Please design the plate that spreads heat from a mat into a removable block. Datum: centre of the top face, mm.

The block, 124 x 76 and 8 N, rests dry on top. A 116 x 96 mat, 200 W, is bonded centrally below. The plate hangs on four M3 screws from above at (±74.5, ±36), which enter it by 5. Between them a seal round the block pushes it down with about 300 N, and the top must stay flat within 0.1 so that the block keeps contact.

A thermal switch is screwed underneath with M3 at (-71, -22) and (-71, 2). A 3 mm probe enters the front edge (+y) by 28 at x 30; its M3 tab screw is 8 mm towards the centre. An M3 earth screw enters the rear edge at x -63.

It runs at up to 150 °C and sees spills. Yearly number: 4,000.

Heat has to spread sideways and the face has to stay flat, so this is 6061 aluminium, sawn from flat bar and milled on both faces.

The seal's push sets the thickness. Taken as 300 N spread over the 149 mm between the screws, it bends a plate 100 mm wide and 8 mm thick by 5 x 300 x 149³ / (384 x 69,000 x 4,267) = 0.04 mm. At 5 mm thickness this would be 0.18 mm and miss the limit. Eight millimetres also leaves about 2.4 mm of metal above and below the probe's 3.1 mm hole.

The outline is 160 x 100 mm. That puts 22 mm of plate beyond the mat at each end, where the hanging screws and the thermal switch find room. These threads go right through. The two edge threads are 10 mm deep. Anodising protects the plate from spills; threads and the earth seat stay bare.

The part in OpenSCAD (millimetres):

```openscad
// Hot plate.

$fn = 96;
eps = 0.01;

PLATE_L = 160;
PLATE_W = 100;
PLATE_T = 8;
PLATE_SCREWS = [for (x = [-74.5, 74.5], y = [-36, 36]) [x, y]];
CUTOUT_AT = [-71, -10];
CUTOUT_PITCH = 24;
CUTOUT_SCREWS = [for (s = [-1, 1]) CUTOUT_AT + [0, s * CUTOUT_PITCH / 2]];
PROBE_D = 3;
PROBE_DEPTH = 28;
PROBE_X = 30;
PROBE_TAB = 8;
PLATE_EARTH_X = -63;
EDGE_THREAD = 10;

// Blind hole from z = 0 up to z = depth
module bore(r, depth) {
    translate([0, 0, -eps]) cylinder(r = r, h = depth + eps);
}

module edge_screw() {
    bore(1.5, EDGE_THREAD);  // M3
    bore(1.25, EDGE_THREAD + 2);
}

difference() {
    translate([-PLATE_L / 2, -PLATE_W / 2, -PLATE_T])
        cube([PLATE_L, PLATE_W, PLATE_T]);

    for (p = concat(PLATE_SCREWS, CUTOUT_SCREWS))
        translate([p[0], p[1], -PLATE_T - eps])
            cylinder(r = 1.5, h = PLATE_T + 2 * eps);  // M3

    // Probe and its tab screw, in the front edge (+y)
    translate([PROBE_X, PLATE_W / 2, -PLATE_T / 2]) rotate([90, 0, 0]) {
        bore(PROBE_D / 2 + 0.05, PROBE_DEPTH);
        translate([-PROBE_TAB, 0, 0]) edge_screw();
    }

    // Earth screw, in the rear edge (-y)
    translate([PLATE_EARTH_X, -PLATE_W / 2, -PLATE_T / 2]) rotate([-90, 0, 0])
        edge_screw();
}
```
